- Front of a magnetic tube rack; holds four tubes beside magnets. 400 a year, no dies.
- Datum: x from mid-length, y forward from the seam, z up from the bench. Room: y 30.
- Rear half: 160 long, 113 high, flush. M2 threads at x ±70, z 105.5 and x ±76.5, z 19, for 8 mm screws entering 4 mm. 3 mm dowels, 5 proud, at x ±73, z 53.5.
- Sixteen bars, 12 x 50 x 4 ±0.1, 2 proud, potted in epoxy: 7.25 either side of each tube's x, at z 30 and 84, ±0.2 sideways.
- Tubes at x ±17.5 and ±52.5. Upright: 16.9 diameter, y 12.4, cone 8 across at z 11, tip z 3. Inverted: 10.8 diameter, 13 rim seated at z 1, y 9; a fingertip lifts it.
- 15 N on any tube; stable to 20 degrees either way up; 4 to 80 °C; ethanol wipes.

The magnets must come close to the tubes, so the wall between them decides this part. I mill it from 6061-T6 plate: non-magnetic, stiff when thin, and a good base for epoxy. Blue anodising protects it.

The wall is 3 mm thick, with pockets 2.15 deep, so 0.85 remains over each pole and the bar has 0.15 for glue. Pockets of 12.8 x 53 clear a bar that lies 0.2 off.

Two shelves guide the large tubes in 17.5 bores. In the base, an 8 mm seat on the same axis stops the cone. An 11.1 hole at y 9 overlaps it for the small tubes. The rebate for the fingertip starts at y 11.5, past the small tube's axis, so the rim still has support in front of its centre.

Feet reach y 27 for stability. Counterbores leave 4 mm under the screw heads, so 8 mm screws enter 4. One dowel gets a round hole and the other a slot, which forgives a small error in their spacing.

The part in CadQuery (millimetres):

```python
"""Front half. Its mating face is y = 0 and its shelves point to -y, so the brief's y is -y here."""

import cadquery as cq
from math import radians, sqrt, tan

LENGTH, HEIGHT, DEPTH = 160, 113, 27
TOP_THICK, TOP_CORNER = 15, 5
SHELF_Z, SHELF_THICK, SHELF_DEPTH, SHELF_CORNER = 51, 5, 24, 4
BASE_THICK, LEDGE_DEPTH = 11, 19
FOOT_WIDTH, FOOT_ANGLE, FOOT_CORNER = 10, 20, 4
SPINE_LIFT = 1  # the underside stands off the bench, so that only the four feet bear
REBATE_HEIGHT, REBATE_CORNER = 8, 3
REBATE_Y = 11.5  # its wall lies past the small tubes' axes to seat their rims, which deepens the notches in its lower edge
REBATE_COVE = 5  # its upper part lies behind the ledge
POST_THICK, POST_BLEND = 8, 5  # the same blends under the shelves
WALL, PANEL_WIDTH, PANEL_CORNER, PANEL_FILLET = 3, 133, 3.5, 0.5
TOP_CHAMFER, SEAM_CHAMFER = 0.5, 0.2  # the other edges are broken 0.2 to 0.3 or tumbled, and drawn sharp
PLACES, PITCH = 4, 35
LARGE_D, LARGE_Y, LARGE_SLOT = 17.5, 12.4, 8.5  # tube 15 hole: guides a 16.9 tube
LARGE_LEAD, SHELF_LEAD = 1, 0.5
SEAT_D = 8  # in the base's keyhole, on the axis of the large bores: it stops a 15 ml tube's cone with the tip 3 above the bench
SMALL_D, SMALL_Y, SMALL_SLOT = 11.1, 9, 6  # tube 1.5 and 2 hole: in the upturned rack a 10.8 tube hangs by 220 degrees of its rim of 13
SMALL_LEAD, SMALL_LEAD_ANGLE = 0.5, 60  # depth and cone of the lead-in on the underside, steep to leave the rim its land
LIP_NOSE, LIP_BLEND = 1.5, 2
MAGNET_WIDTH = 12
MAGNET_LENGTH = 50
MAGNET_THICK = 4
COLUMN_GAP, ROW_GAP = 2.5, 4  # ribs between the bars carry the skins
GLUE_FACE = 0.15  # flexible epoxy on each pole takes up the bar's tolerance and the aluminium's growth; it leaves a skin of 0.85
FRONT_ROOM = 0.4
END_ROOM, POCKET_CORNER = 1.5, 2.2  # the pocket's round corners clear the bar's square ones
UPPER_SCREW_X, LOWER_SCREW_X, LOWER_SCREW_Z = 70, 76.5, 19
COUNTERBORE_D, COUNTERBORE_CHAMFER = 4.8, 0.3
SCREW_SEAT = 4
CLEARANCE_D = 2.4
DOWEL_X = 73
DOWEL_SLIDE_D = 3.03
DOWEL_DEPTH = 6
MOUTH_CHAMFER = 0.3
DOWEL_SLOT_LENGTH, DOWEL_SLOT_WIDTH = 4, 3.08  # the front half takes the second dowel in a slot
TOP_Z = HEIGHT - TOP_THICK
BAYS = [(BASE_THICK, SHELF_Z), (SHELF_Z + SHELF_THICK, TOP_Z)]
PLACE_XS = [(i - (PLACES - 1) / 2) * PITCH for i in range(PLACES)]
MAGNET_ZS = [(SPINE_LIFT + HEIGHT + side * (MAGNET_LENGTH + ROW_GAP)) / 2 for side in (-1, 1)]
POCKETS = [(x + (side - 0.5) * (MAGNET_WIDTH + COLUMN_GAP), z)
           for z in MAGNET_ZS for x in PLACE_XS for side in (0, 1)]
SMALL_MOUTH_D = SMALL_D + 2 * SMALL_LEAD * tan(radians(SMALL_LEAD_ANGLE / 2))
POCKET_DEPTH = MAGNET_THICK / 2 + GLUE_FACE
UPPER_SCREWS = [(side * UPPER_SCREW_X, HEIGHT - TOP_THICK / 2) for side in (-1, 1)]
LOWER_SCREWS = [(side * LOWER_SCREW_X, LOWER_SCREW_Z) for side in (-1, 1)]
DOWEL_Z = SHELF_Z + SHELF_THICK / 2
LARGE_BORES = [(x, -LARGE_Y) for x in PLACE_XS]


def foot_x(depth):
    """Where the slanted inner face of a foot lies, at this distance from the seam."""
    return LENGTH / 2 - FOOT_WIDTH - (DEPTH - depth) * tan(radians(FOOT_ANGLE))


def with_keyholes(shelf, front, d, slot):
    """A shelf with a hole under each large bore, open to the front between two rounded lips."""
    bores = cq.Workplane("XY").pushPoints(LARGE_BORES).circle(d / 2).extrude(HEIGHT)
    slots = (
        cq.Workplane("XY")
        .pushPoints([(x, -LARGE_Y - DEPTH / 2) for x in PLACE_XS])
        .rect(slot, DEPTH)
        .extrude(HEIGHT)
    )

    def on_lip(edge):
        return any(abs(abs(edge.Center().x - x) - slot / 2) < 0.01 for x in PLACE_XS)

    return (
        shelf.cut(bores).cut(slots)
        .edges("|Z").filter(lambda e: on_lip(e) and e.Center().y > 0.01 - front)
        .fillet(LIP_BLEND)
        .edges("|Z").filter(lambda e: on_lip(e) and abs(e.Center().y + front) < 0.01)
        .fillet(LIP_NOSE)
    )


def slab(z, depth, thick, corner):
    """A shelf with rounded front corners."""
    return (
        cq.Workplane("XY")
        .box(LENGTH, depth, thick, centered=(True, False, False))
        .translate((0, -depth, z))
        .edges("|Z and <Y").fillet(corner)
    )


def between_feet(depth, height):
    """The room between the feet, from this distance from the seam outward."""
    return (
        cq.Workplane("XY")
        .polyline([(foot_x(depth), -depth), (-foot_x(depth), -depth), (-foot_x(DEPTH), -DEPTH), (foot_x(DEPTH), -DEPTH)])
        .close()
        .extrude(height)
    )


def base():
    return (
        cq.Workplane("XY")
        .polyline([
            (LENGTH / 2, 0), (LENGTH / 2, -DEPTH), (foot_x(DEPTH), -DEPTH), (foot_x(LEDGE_DEPTH), -LEDGE_DEPTH),
            (-foot_x(LEDGE_DEPTH), -LEDGE_DEPTH), (-foot_x(DEPTH), -DEPTH), (-LENGTH / 2, -DEPTH), (-LENGTH / 2, 0),
        ])
        .close()
        .extrude(BASE_THICK)
        .edges("|Z and (not >Y)").fillet(FOOT_CORNER)
    )


def rebate():
    """The coved room under the ledge."""
    return (
        between_feet(REBATE_Y, REBATE_HEIGHT)
        .edges(">Y and >Z").fillet(REBATE_COVE)
        .edges()
        .filter(lambda e: abs(e.Center().x) > PITCH and e.Center().y > 1 - DEPTH and e.Center().z > 0.1)
        .fillet(REBATE_CORNER)
    )


def under_spine():
    """All of the underside but the feet."""
    return (
        cq.Workplane("XY")
        .box(LENGTH, POST_THICK, SPINE_LIFT, centered=(True, False, False))
        .translate((0, -POST_THICK, 0))
        .union(between_feet(POST_THICK, SPINE_LIFT))
    )


def posts(low, high):
    """The posts of one bay and the wall between them, before the recess."""
    sag = POST_BLEND * (1 - sqrt(0.5))
    return (
        cq.Workplane("YZ")
        .moveTo(0, low)
        .lineTo(-POST_THICK - POST_BLEND, low)
        .threePointArc((-POST_THICK - sag, low + sag), (-POST_THICK, low + POST_BLEND))
        .lineTo(-POST_THICK, high - POST_BLEND)
        .threePointArc((-POST_THICK - sag, high - sag), (-POST_THICK - POST_BLEND, high))
        .lineTo(0, high)
        .close()
        .extrude(LENGTH / 2, both=True)
    )


def panel(low, high):
    """The recess between the posts of one bay."""
    return (
        cq.Workplane("XZ", origin=(0, -WALL, (low + high) / 2))
        .rect(PANEL_WIDTH, high - low)
        .extrude(DEPTH)
        .edges("|Y").fillet(PANEL_CORNER)
        .faces(">Y").edges().fillet(PANEL_FILLET)
    )


# base, middle shelf and top shelf
front = with_keyholes(base(), LEDGE_DEPTH, SEAT_D, SMALL_SLOT).cut(under_spine())
front = front.union(
    with_keyholes(slab(SHELF_Z, SHELF_DEPTH, SHELF_THICK, SHELF_CORNER), SHELF_DEPTH, LARGE_D, LARGE_SLOT)
)
front = front.union(slab(TOP_Z, DEPTH, TOP_THICK, TOP_CORNER))

# posts that blend into the shelves, and the wall between them
for low, high in BAYS:
    front = front.union(posts(low, high).cut(panel(low, high)))

# broken edges round the top and along the seam
front = front.faces(">Z").edges("not >Y").chamfer(TOP_CHAMFER)
front = front.faces(">Y").edges("|X").chamfer(SEAM_CHAMFER)

# mouths for the tubes
front = (
    front.copyWorkplane(cq.Workplane("XY", origin=(0, 0, HEIGHT)))
    .pushPoints(LARGE_BORES)
    .cskHole(LARGE_D, LARGE_D + 2 * LARGE_LEAD, 90, TOP_THICK)
)
front = (
    front.copyWorkplane(cq.Workplane("XY", origin=(0, 0, SHELF_Z + SHELF_THICK)))
    .pushPoints(LARGE_BORES)
    .cskHole(LARGE_D, LARGE_D + 2 * SHELF_LEAD, 90, SHELF_THICK)
    # the mouth also runs up through the fillet at the foot of the wall
    .pushPoints(LARGE_BORES)
    .circle(LARGE_D / 2 + SHELF_LEAD)
    .cutBlind(SHELF_THICK)
)
underside = cq.Plane(origin=(0, 0, SPINE_LIFT), xDir=(1, 0, 0), normal=(0, 0, -1))
front = (
    front.copyWorkplane(cq.Workplane(underside))
    .pushPoints([(x, SMALL_Y) for x in PLACE_XS])
    .cskHole(SMALL_D, SMALL_MOUTH_D, SMALL_LEAD_ANGLE, BASE_THICK)
)
front = front.cut(rebate())

# magnet pockets
front = front.cut(
    cq.Workplane("XZ")
    .pushPoints(POCKETS)
    .rect(MAGNET_WIDTH + 2 * FRONT_ROOM, MAGNET_LENGTH + 2 * END_ROOM)
    .extrude(POCKET_DEPTH)
    .edges("|Y").fillet(POCKET_CORNER)
)

# screws
for places, face in ((UPPER_SCREWS, DEPTH), (LOWER_SCREWS, POST_THICK)):
    front = (
        front.copyWorkplane(cq.Workplane("XZ", origin=(0, -face, 0)))
        .pushPoints(places)
        .cskHole(COUNTERBORE_D, COUNTERBORE_D + 2 * COUNTERBORE_CHAMFER, 90, face - SCREW_SEAT)
        .pushPoints(places)
        .hole(CLEARANCE_D, face)
    )

# dowels
front = (
    front.copyWorkplane(cq.Workplane("XZ"))
    .pushPoints([(DOWEL_X, DOWEL_Z)])
    .circle(DOWEL_SLIDE_D / 2)
    .cutBlind(DOWEL_DEPTH)
    .pushPoints([(-DOWEL_X, DOWEL_Z)])
    .slot2D(DOWEL_SLOT_LENGTH, DOWEL_SLOT_WIDTH)
    .cutBlind(DOWEL_DEPTH)
)
front = (
    front.faces(">Y").edges()
    .filter(lambda e: abs(abs(e.Center().x) - DOWEL_X) < DOWEL_SLOT_LENGTH
            and abs(e.Center().z - DOWEL_Z) < DOWEL_SLOT_WIDTH)
    .chamfer(MOUTH_CHAMFER)
)

result = front
```
